- Anchors a shielded cable in an SFP+ plug, against a 90 N pull, a push and twist.
- Cable: the braid, folded back over a soft jacket and taped with copper, is 4.8 mm across. It may be squeezed to 4.4 mm.
- Plug: a six-sided pocket, 5.35 mm across flats and 4.3 mm long, measured from its rear wall. Both end walls have a round 4.4 mm hole for the cable, on the same axis. The plug's two shells close round the cable, and the rear hole clamps the taped braid.
- The part is threaded on the cable before stripping, then slid forward over the fold of the braid. It must end up fixed to the braid.
- It touches the braid and the nickel-plated case, and should conduct between them.
- Dry air, 0 to 70 °C. Quantity: 200,000 a year.

A ring that starts round and is crimped to the pocket's six sides does both jobs: it grips the braid, and its flats stop the twist. Brass C260 is ductile enough to be crimped without cracking, and it conducts. Nickel plating matches the case. The ring has play in its pocket, though, so its touch on the case is not sure. The braid's sure contact is the rear hole, which squeezes it from 4.8 to 4.4 mm.

The blank is parted off standard 6 × 5 mm tube, so its bore slides over the 4.8 mm braid with 0.1 mm to spare all round. Crimped, it measures 5.25 mm across flats, which leaves 0.1 mm in the pocket, and its bore closes to 4.4 mm.

It is 4 mm long in a 4.3 mm pocket, and its end faces stop pull and push. The section is 8.7 mm², so 90 N loads it to about 10 MPa. The front end of the bore is countersunk by 0.2 mm, because that edge goes over the braid first. How firmly the crimp grips the braid remains to be tested.

CAD program (CadQuery, mm):

```python
"""Crimp ferrule."""

import math

import cadquery as cq

CLAMP_D = 4.4
FERRULE_L = 4
FERRULE_LEAD = 0.2
CRIMP_AF = 5.25  # after crimping, with the bore closed to the clamp's size

# The blank, crimped six-sided onto the folded braid; its flats stop twist and its ends stop pull and push
corner_r = CRIMP_AF / 2 / math.cos(math.radians(30))
corners = [
    (corner_r * math.cos(math.radians(a)), corner_r * math.sin(math.radians(a)))
    for a in range(30, 390, 60)
]

result = (
    cq.Workplane("XY")
    .polyline(corners)
    .close()
    .extrude(FERRULE_L)
    .faces(">Z")
    .workplane(origin=(0, 0, FERRULE_L))
    .cskHole(CLAMP_D, CLAMP_D + 2 * FERRULE_LEAD, 90)
)
```
